Two ferrite E-core halves close round a transformer's coil and must be held together for life.

- Together the halves measure 25.4 mm long, 19 mm high and 6.4 mm thick. They meet at mid-height.
- The outer legs must stay in contact: any extra gap changes the inductance.
- The cores stand 0.4 mm above a circuit board, and nothing in that space may touch the board.
- The coil former leaves a channel 6.6 mm wide for the cores.
- The board below carries copper of two circuits that must stay isolated from each other.
- Chiller vibration, air to 50 °C, warm ferrite; varnish follows.
- Quantity: 2,000 a year, one per transformer.

Anything wrapped round the halves passes under the core, where only 0.4 mm is free. A steel clip or band would put bare metal there, close to the copper of two isolated circuits. Tape is thin and insulates.

Four turns of polyester tape run round the length and height of the closed pair. Wound under tension, they draw the halves together across the joint; adhesive and the later varnish keep them there. The build is 0.2 mm, which leaves 0.2 mm above the board.

The tape is 6.4 mm wide, the same as the ferrite. It therefore covers the whole edge of the core and still fits the former's 6.6 mm channel. Its inside is exactly the cores' outline, 25.4 x 19 mm, and the outer corners are rounded by the tape's thickness. It is wound on after the cores are fitted.

The part in CadQuery (millimetres):

```python
"""Core tape."""

import cadquery as cq

E_W = 25.4
E_H = 9.5
E_T = 6.4
TAPE_T = 0.2

tape = (
    cq.Workplane("YZ")
    .box(E_W + 2 * TAPE_T, 2 * (E_H + TAPE_T), E_T)
    .edges("|X")
    .fillet(TAPE_T)
    .cut(cq.Workplane("YZ").box(E_W, 2 * E_H, E_T))
)

result = tape
```
